Coloured trim is wanted for the left front corner of a field robot, on a flat upright face that turns back 34.7 degrees from the flat front. Taking the vertical edge between the two as zero and heights from the ground, M3 inserts 4 mm long lie at (77, 273), (86.5, 269), (93, 261), (94.5, 183), (91, 172) and (82, 163); the face is 111 mm wide, its lower edge slopes from (0, 215) to (56, 146), and a lamp housing juts out above 290. A grille ends 0.3 mm short of the zero edge on the front; the trim sees crops brushing past, mud and sun, and 50 are made a year.

It is a cover with no load beyond brushing crops, but its edges follow three neighbours and its bevel is deep. I print it in PA12 and paint it.

It stands 8 mm proud. A bevel 8 mm wide takes the outer edge down to 3 mm, so stalks slide off. The edge toward the grille is cut parallel to the robot's centreline, 0.3 mm past the zero edge, which leaves an even 0.6 mm seam. The top stops at 279, below the lamp housing.

A 5 mm hollow in the back leaves a 3 mm skin and spares powder. Round the screws the material stays solid. Their heads are sunk into the bevel, on 4 mm of seat, so an M3 x 8 fills the 4 mm insert.

All six screws lie toward the outer edge. The edge by the grille is held only by the part's own stiffness.

CAD program (CadQuery, mm):

```python
"""Cheek left, built in its place on the robot: the nose points to -y, +x is the robot's left, and z is the height from the ground.
The brief's zero edge stands at x = 127, y = -349."""

from math import atan2, cos, sin
import cadquery as cq

HALF_W = 218
NOSE_Y = -349
NOSE_HALF = 127
CORNER_Y = -286
SEAM = 0.6
WALL = 3
CHEEK_T = 8
CHEEK_BEVEL = (8, 5)
CHEEK = [(-4, 279), (-4, 216.5), (12.5, 216.5), (63, 146, 22), (101, 165, 24), (101, 279, 26)]
CHEEK_HOLLOW = [(13, 270, 3), (13, 231, 3), (66, 158, 8), (76, 172, 6), (88, 188, 6), (91, 250, 6), (70, 270, 6)]  # in its back
CHEEK_SCREWS = [(77, 273), (86.5, 269), (93, 261), (94.5, 183), (91, 172), (82, 163)]
CLEAR = {2: 2.2, 3: 3.4, 4: 4.5, 5: 5.5, 6: 6.6, 8: 9}
Z = cq.Vector(0, 0, 1)
CHEEK_ANGLE = atan2(CORNER_Y - NOSE_Y, HALF_W - NOSE_HALF)
CORNER = cq.Plane((NOSE_HALF, NOSE_Y, 0), (cos(CHEEK_ANGLE), sin(CHEEK_ANGLE), 0), (sin(CHEEK_ANGLE), -cos(CHEEK_ANGLE), 0))


def outline(points):
    """A closed sketch; a point's third number rounds that corner."""
    corners = [p[:2] for p in points]
    sketch = cq.Sketch().polygon(corners + corners[:1])
    for p in points:
        if len(p) > 2:
            sketch = sketch.reset().vertices(cq.selectors.NearestToPointSelector((*p[:2], 0))).fillet(p[2])
    return sketch.reset()


def beside(points, distance):
    """The same closed polygon, moved to its left."""
    p = [cq.Vector(*q) for q in points]
    n = [Z.cross((b - a).normalized()) for a, b in zip(p, p[1:] + p[:1])]
    pairs = zip(n[-1:] + n, n)
    return [(q + (a + b) * (distance / (1 + a.dot(b)))).toTuple()[:2] for q, (a, b) in zip(p, pairs)]


CHEEK_SEAT = 4


def make_cheek_left():
    inner = beside([p[:2] for p in CHEEK], CHEEK_BEVEL[0])
    face = [(*q, *[r - CHEEK_BEVEL[0] for r in p[2:]]) for p, q in zip(CHEEK, inner)]
    face[:2] = [(CHEEK[2][0] - 1, v) for _, v in face[:2]]

    plate = cq.Workplane(CORNER).placeSketch(outline(CHEEK)).extrude(CHEEK_T - CHEEK_BEVEL[1])
    bevel = (
        cq.Workplane(CORNER)
        .placeSketch(
            outline(CHEEK).moved(cq.Location((0, 0, CHEEK_T - CHEEK_BEVEL[1]))),
            outline(face).moved(cq.Location((0, 0, CHEEK_T))),
        )
        .loft(ruled=True)
    )
    beyond_seam = cq.Workplane("YZ", origin=(NOSE_HALF + SEAM / 2, NOSE_Y, 200)).rect(100, 200).extrude(-20)
    hollow = cq.Workplane(CORNER).placeSketch(outline(CHEEK_HOLLOW)).extrude(CHEEK_T - WALL)

    return (
        plate.union(bevel)
        .cut(beyond_seam)
        .cut(hollow)
        .copyWorkplane(cq.Workplane(CORNER).workplane(offset=CHEEK_T))
        .pushPoints(CHEEK_SCREWS)
        .cboreHole(CLEAR[3], 6.2, CHEEK_T - CHEEK_SEAT, CHEEK_T)
    )


result = make_cheek_left()
```
